Closes a servo motor's rear and carries its rear bearing. Datum: shaft axis and housing's rear face; z rearward, y up, x toward the sockets; mm.

- Housing, cap: 79 bores, faces z 0 and 10.5, 1 mm O-rings. Cap: five M3, radius 43, at -90°, 42°, 138°, -10.7°, 190.7°.
- Tie bolts: M4, radius 44, at 18°, 162°, -58°, -122°; heads z 7.5. Dowel: 3, radius 44, -73°.
- Bearing: 32 x 10, front z -9.5, floating on a 2 mm high spring; 294 N radial.
- Winding: radius 19.5 to 36.8, ends z -0.4; from there out to radius 39.5, ends z -3.9. Rotor ends z -10.7; its shaft, 12 in the bearing and 11.4 behind it, runs on through the shield to the encoder.
- Headers: 17 x 8 at (-2.5, 30); 4.2 x 6.4 at radius 30.8, 30°. Plug 15 x 5 enters from above, z 4.7.
- Encoder posts: M3, radius 23.8, 5.4° and 185.4°, z 6.5.
- Feedback pod: seat x 51.5, centre y 2, z 5.4; M3 at y -12.5 and 16.5; opening 11.5 x 5.5.
- Terminal box gasket: flat y 44.
- Motor's two lower mounting screws: radius 50, -45° and -135°; a straight driver reaches them from behind, in a way 8.4 wide.

120 °C. 4,000 yearly.

So many seats at different heights suit a die casting in A380, with 0.5 mm of stock where it is machined. Both spigots and the bearing seat are turned; the front spigot and the seat set the bearing's place.

The bearing sits in a hub that reaches 9.4 mm into the winding's bore. It is 18.4 mm in radius at its tip and 18.9 at its root, inside the 19.5 mm allowed, and stops 0.9 mm short of the rotor. Its wall is 2.4 mm. The seat has 0.01 mm of play, so the spring can move the outer ring. At 294 N the seat sees 294 / (32 × 10) = 0.9 MPa.

The web is 2.5 mm thick, with windows 0.8 mm clear of the headers' sides. A slide in the die keeps most of the side opening free. Pockets in the rim keep its walls even. Each spigot is 3.5 mm long, with a groove 0.78 mm deep that squeezes the 1 mm cord.

The model, in CadQuery:

```python
"""Rear shield. Here z points forward, from 0 at the motor's mounting face: the brief's z is -84 minus this one. x and y are the brief's."""

import math
import cadquery as cq

HOUSING_REAR = -84
SHIELD_REAR = -94.5
STOCK = 0.5  # on machined faces
DRAFT = 1
CORE_DRAFT = 3
LEAD_IN = 0.5
PITCH = {2: 0.4, 2.5: 0.45, 3: 0.5, 4: 0.7, 5: 0.8}
CLEAR = {2: 2.4, 2.5: 2.9, 3: 3.4, 4: 4.5}
BOLT_R = 50
BOLT_ANGLES = (45, 135, 225, 315)
EAR_R = 7.5
FLUTE_D = 8.4  # a straight driver's way to the motor's two lower mounting screws
REAR_BORE_R = 39.5
SPIGOT_LONG, SPIGOT_WALL, SPIGOT_PLAY = 3.5, 2.2, 0.02
GROOVE_AT = 0.7
GROOVE_WIDE = 1.4
GROOVE_DEEP = 0.78
DECK = 44
DECK_X = (-21.3, 14.7)
TIE_R = 44
TIE_ANGLES = (18, 162, -58, -122)
TIE_SEAT = -91.5
DOWEL_ANGLE = -73
DOWEL_D = 3
WAIST_R, SHOULDER_R, REAR_R = 45, 47, 48.7
SHOULDER_ANGLE = 52
SHIELD_LEDGE = 25.5
SHOULDER_FALL = 14  # the shield's shoulders slope down toward the housing
NOTCH_ANGLE, NOTCH_R, NOTCH_REAR = -57, 47.1, -88
SHIELD_LINE, LINE_R = 13, 0.7
CHANNEL_Y, CHANNEL_WIDE, CHANNEL_DEEP = -8, 6.2, 1
CAP_SCREW_R = 43
CHANNEL_ANGLE = math.degrees(math.asin(CHANNEL_Y / CAP_SCREW_R))
CAP_SCREW_ANGLES = (CHANNEL_ANGLE, 180 - CHANNEL_ANGLE, 42, 138, -90)
SHIELD_POCKETS = ((43.5, 5.4, -33, -20.5), (43.5, 5.4, -81, -69), (42.8, 4, 28, 34.5), (42, 2.6, 49, 70))
SHIELD_NEAR_POCKET, SHIELD_FAR_POCKET = (43.5, 5.4, 173.5, 182), ((47.5, -7.5), 3.6)
WEB_BACK, REAR_HUB_R, REAR_HUB_END, REAR_HUB_BACK, SHAFT_HOLE_D = -86.5, 18.4, -74.2, -88.2, 14
POST_D = 7
PLUG_WAY_Z, PLUG_WAY, PLUG_WAY_CORNER, WINDOW_PLAY = -88.7, (16.5, 6), 2.5, 0.8
POD_SEAT = 51.5
POD_AT = (2, -89.4)
POD_HALF = 18
POD_SCREW_AT = 14.5
POD_TAP = 5.5
POD_WAY = (11.5, 5.5)
POD_WAY_END = 34.5
PHASE_PINS = {"U": (-7.5, 28), "V": (-2.5, 28), "W": (2.5, 28)}
PHASE_X, PHASE_Y = PHASE_PINS["V"]
PHASE_HEADER = (17, 8)
PHASE_HEADER_AT = (PHASE_X, PHASE_Y + 2)
SWITCH_ANGLE = 30
SWITCH_HEADER_R = 30.8
SWITCH_PLUG = (2.8, 5)
REAR_BEARING = (12, 32, 10)
REAR_BEARING_AT = -74.5
SEAT_PLAY = 0.01
REAR_BEARING_BACK = REAR_BEARING_AT - REAR_BEARING[2]
SPRING_ROOM = 2
ENCODER_FRONT = -90.8
ENCODER_ANGLE = 200
HEADER_WALL = 0.7
TETHER = 0.3
TETHER_POST = (23, -6)
POST_TOP = ENCODER_FRONT + TETHER


def polar(radius, angle):
    return radius * math.cos(math.radians(angle)), radius * math.sin(math.radians(angle))


def lean(depth, draft=CORE_DRAFT):
    """How far a drafted wall moves in over its depth."""
    return abs(depth) * math.tan(math.radians(draft))


def rotated(xy, angle):
    return polar(math.hypot(*xy), math.degrees(math.atan2(xy[1], xy[0])) + angle)


def level(z):
    return cq.Workplane("XY", origin=(0, 0, z))


def centred(middle, size, radius, grown=0):
    w, h = (s + 2 * grown for s in size)
    return cq.Sketch().push([middle]).rect(w, h).reset().vertices().fillet(radius).reset()


def turned(profile):
    """Revolves an outline of (radius, z) about z; a third number rounds that corner."""
    points = [p[:2] for p in profile]
    outline = cq.Sketch().polygon(points + points[:1])
    for r, z, radius in (p for p in profile if len(p) == 3):
        corner = cq.selectors.NearestToPointSelector((r, z, 0))
        outline = outline.reset().vertices(corner).fillet(radius)
    return cq.Workplane("XZ").placeSketch(outline.reset()).revolve(360, (0, 0, 0), (0, 1, 0))


def holes(points, diameter, start, end, plane="XY"):
    return cq.Workplane(plane).workplane(offset=start).pushPoints(points).circle(diameter / 2).extrude(end - start)


def tapped(points, size, start, end, plane="XY"):
    """Blind threads, with the tap drill two pitches deeper."""
    drilled = end + math.copysign(2 * PITCH[size], end - start)
    return holes(points, size, start, end, plane).union(holes(points, size - PITCH[size], start, drilled, plane))


TIES = [polar(TIE_R, a) for a in TIE_ANGLES]
BOLTS = [polar(BOLT_R, a) for a in BOLT_ANGLES]
CAP_SCREWS = [polar(CAP_SCREW_R, a) for a in CAP_SCREW_ANGLES]
POSTS = [rotated(TETHER_POST, ENCODER_ANGLE + a) for a in (0, 180)]
DOWEL = polar(TIE_R, DOWEL_ANGLE)
POD_SCREWS = [(side * POD_SCREW_AT, 0) for side in (-1, 1)]
TOP = "ZX"  # seen from above: its x runs along the shaft, its y toward the sockets
POD = cq.Plane(origin=(POD_SEAT, *POD_AT), xDir=(0, 1, 0), normal=(1, 0, 0))


def spigot(face, way, bore_r):
    """Outline of a spigot with its O-ring groove, from the shoulder to the tip."""
    r, root = bore_r - SPIGOT_PLAY, bore_r - SPIGOT_PLAY - GROOVE_DEEP
    a, b, tip = (face + way * s for s in (GROOVE_AT, GROOVE_AT + GROOVE_WIDE, SPIGOT_LONG))
    return [(r, face), (r, a), (root, a), (root, b), (r, b), (r, tip - way * LEAD_IN), (r - LEAD_IN, tip)]


def rim_pocket(radius, wide, start, end):
    """A drafted slot along the rim, open to the rear, with round ends."""
    origin, axis = (0, 0, 0), (0, 0, 1)
    floor = WEB_BACK - 0.5
    mouth_half = wide / 2
    floor_half = mouth_half - lean(floor - BACK)
    bend = (
        cq.Workplane("XZ")
        .polyline([(radius - mouth_half, BACK), (radius + mouth_half, BACK), (radius + floor_half, floor), (radius - floor_half, floor)])
        .close()
        .revolve(end - start, (0, 0, 0), (0, 1, 0))
        .rotate(origin, axis, start)
    )
    half_cone = (
        cq.Workplane("XZ")
        .polyline([(0, BACK), (mouth_half, BACK), (floor_half, floor), (0, floor)])
        .close()
        .revolve(180, (0, 0, 0), (0, 1, 0))
    )
    first = half_cone.rotate(origin, axis, 180).translate((radius, 0, 0)).rotate(origin, axis, start)
    last = half_cone.translate((radius, 0, 0)).rotate(origin, axis, end)
    return bend.union(first).union(last)


REAR_SEAT_R = (REAR_BEARING[1] + SEAT_PLAY) / 2
SPRING_FLOOR = REAR_BEARING_BACK - SPRING_ROOM
SHIELD_BORE = [(REAR_SEAT_R + LEAD_IN, REAR_HUB_END), (REAR_SEAT_R, REAR_HUB_END - LEAD_IN), (REAR_SEAT_R, SPRING_FLOOR), (SHAFT_HOLE_D / 2, SPRING_FLOOR)]
TIE_HEAD_D, CAP_TAP, DOWEL_HOLE_D = 7.5, 6.5, DOWEL_D + 0.2
PLUG_WAY_END = PHASE_HEADER_AT[1] + PHASE_HEADER[1] / 2

# The rim is cast from BACK to FRONT, its walls leaning in by SPREAD
BACK, FRONT = SHIELD_REAR - STOCK, HOUSING_REAR + STOCK
DEEP = FRONT - BACK
SPREAD = lean(DEEP, DRAFT)

# Round below the ledge, stepping in to the waist above it
apex = -SPREAD / math.cos(math.radians(SHIELD_LEDGE))
ledge_x, ledge_y = polar(60, SHIELD_LEDGE)
above_ledge = (
    level(FRONT)
    .polyline([(0, apex), (ledge_x, apex + ledge_y), (ledge_x, 60), (-ledge_x, 60), (-ledge_x, apex + ledge_y)])
    .close()
    .extrude(-DEEP, taper=DRAFT)
)
rim = (
    level(BACK).circle(REAR_R).extrude(DEEP, taper=DRAFT)
    .cut(above_ledge)
    .union(level(BACK).circle(WAIST_R).extrude(DEEP, taper=DRAFT))
)

# Channel, line and flutes, widening toward the front
channel = (
    level(FRONT)
    .center(-(REAR_R - 0.6 - CHANNEL_DEEP + 2.5), CHANNEL_Y)
    .rect(5 + 2 * SPREAD, CHANNEL_WIDE + 2 * SPREAD)
    .extrude(-DEEP, taper=DRAFT)
)
line = level(FRONT).pushPoints([polar(REAR_R, 180 - SHIELD_LINE)]).circle(LINE_R + SPREAD).extrude(-DEEP, taper=DRAFT)
flutes = level(FRONT).pushPoints(BOLTS[2:]).circle(FLUTE_D / 2 + SPREAD).extrude(-DEEP, taper=DRAFT)
rim = rim.cut(channel).cut(line).cut(flutes)

# The flat top
deck = centred((sum(DECK_X) / 2, (DECK + STOCK) / 2), (DECK_X[1] - DECK_X[0], DECK + STOCK), 1.5)
rim = rim.union(level(BACK).placeSketch(deck).extrude(DEEP, taper=DRAFT))

# Shoulders
shoulder_y = polar(SHOULDER_R, SHOULDER_ANGLE)[1]
wedge = (
    level(BACK)
    .polyline([polar(30, SHIELD_LEDGE - 1), polar(60, SHIELD_LEDGE - 1), polar(60, SHOULDER_ANGLE + 1), polar(30, SHOULDER_ANGLE + 1)])
    .close()
    .extrude(DEEP, taper=DRAFT)
)
slope = (
    cq.Workplane("YZ")
    .polyline([(0, BACK), (shoulder_y, BACK), (shoulder_y - lean(DEEP, SHOULDER_FALL), FRONT), (0, FRONT)])
    .close()
    .extrude(60)
)
shoulder = level(BACK).circle(SHOULDER_R).extrude(DEEP, taper=DRAFT).intersect(wedge).intersect(slope)
rim = rim.union(shoulder).union(shoulder.mirror("YZ"))

# The pod's seat
pod_seat = centred(((REAR_BORE_R - 2 + POD_SEAT + STOCK) / 2, POD_AT[0]), (POD_SEAT + STOCK - REAR_BORE_R + 2, 2 * POD_HALF), 1.5)
rim = rim.union(level(BACK).placeSketch(pod_seat).extrude(DEEP, taper=DRAFT))

notch = (
    level(FRONT)
    .transformed(rotate=(0, 0, NOTCH_ANGLE))
    .center(NOTCH_R + 2, 0)
    .rect(4, REAR_R)
    .extrude(NOTCH_REAR - FRONT, taper=DRAFT)
)
rim = rim.cut(notch).cut(notch.mirror("YZ"))

# Joint faces, deck and pod seat machined
rim = (
    rim.intersect(level(SHIELD_REAR).circle(BOLT_R + 2 * EAR_R).circle(REAR_BORE_R).extrude(HOUSING_REAR - SHIELD_REAR))
    .cut(cq.Workplane(TOP, origin=(0, DECK, HOUSING_REAR)).rect(40, 60).extrude(5))
    .cut(cq.Workplane(POD).rect(60, 30).extrude(5))
)

# Hub, web and both spigots
inner = REAR_BORE_R - SPIGOT_WALL
core = turned([
    *SHIELD_BORE,
    (SHAFT_HOLE_D / 2, REAR_HUB_BACK),
    (REAR_HUB_R, REAR_HUB_BACK, 1),
    (REAR_HUB_R + 1, WEB_BACK, 1),
    (inner - lean(WEB_BACK - SHIELD_REAR + SPIGOT_LONG + STOCK), WEB_BACK, 1),
    (inner - lean(STOCK), SHIELD_REAR - SPIGOT_LONG),
    *spigot(SHIELD_REAR, -1, REAR_BORE_R)[::-1],
    (REAR_BORE_R + 1, SHIELD_REAR),
    (REAR_BORE_R + 1, HOUSING_REAR),
    *spigot(HOUSING_REAR, 1, REAR_BORE_R),
    (inner - lean(STOCK), HOUSING_REAR + SPIGOT_LONG),
    (inner - lean(SPIGOT_LONG + STOCK), HOUSING_REAR, 1),
    (REAR_HUB_R + lean(REAR_HUB_END + STOCK - HOUSING_REAR), HOUSING_REAR, 0.8),
    (REAR_HUB_R + lean(STOCK), REAR_HUB_END),
])
posts = level(WEB_BACK).pushPoints(POSTS).circle(POST_D / 2).extrude(POST_TOP - WEB_BACK, taper=CORE_DRAFT)
shield = rim.union(core).union(posts)

# Pockets in the rim
mirrored = [(r, w, 180 - b, 180 - a) for r, w, a, b in SHIELD_POCKETS]
for pocket in (*SHIELD_POCKETS, *mirrored, SHIELD_NEAR_POCKET):
    shield = shield.cut(rim_pocket(*pocket))
far_at, far_d = SHIELD_FAR_POCKET
shield = shield.cut(level(BACK).pushPoints([far_at]).circle(far_d / 2).extrude(WEB_BACK - 0.5 - BACK, taper=CORE_DRAFT))

# Screws, dowel and posts
shield = (
    shield.cut(holes(TIES, CLEAR[4], HOUSING_REAR, SHIELD_REAR))
    .cut(holes(TIES, TIE_HEAD_D, TIE_SEAT, SHIELD_REAR))
    .cut(tapped(CAP_SCREWS, 3, SHIELD_REAR, SHIELD_REAR + CAP_TAP))
    .cut(holes([DOWEL], DOWEL_HOLE_D, HOUSING_REAR, WEB_BACK - 1))
    .cut(holes(POSTS, 3, POST_TOP, HOUSING_REAR))
)

# In the shield's web, for the two headers on the winding board
window_deep = WEB_BACK - 1 - (HOUSING_REAR + 1)
phase_window = (
    level(HOUSING_REAR + 1)
    .placeSketch(centred(PHASE_HEADER_AT, PHASE_HEADER, 2.2, WINDOW_PLAY))
    .extrude(window_deep)
)
switch_window = (
    level(HOUSING_REAR + 1)
    .transformed(rotate=(0, 0, SWITCH_ANGLE))
    .placeSketch(centred((SWITCH_HEADER_R, 0), SWITCH_PLUG, 2.2, HEADER_WALL + WINDOW_PLAY))
    .extrude(window_deep)
)
shield = shield.cut(phase_window).cut(switch_window)

# Down from the box, for the phase plug
plug_way = (
    cq.Workplane(TOP)
    .workplane(offset=DECK)
    .placeSketch(centred((PLUG_WAY_Z, PHASE_X), PLUG_WAY[::-1], PLUG_WAY_CORNER))
    .extrude(PLUG_WAY_END - DECK)
)
# In from the pod, for the encoder's and the thermal switch's plugs
pod_way = cq.Workplane(POD).placeSketch(centred((0, 0), POD_WAY, PLUG_WAY_CORNER)).extrude(POD_WAY_END - POD_SEAT)
shield = shield.cut(plug_way).cut(pod_way).cut(tapped(POD_SCREWS, 3, 0, -POD_TAP, POD))

result = shield
```
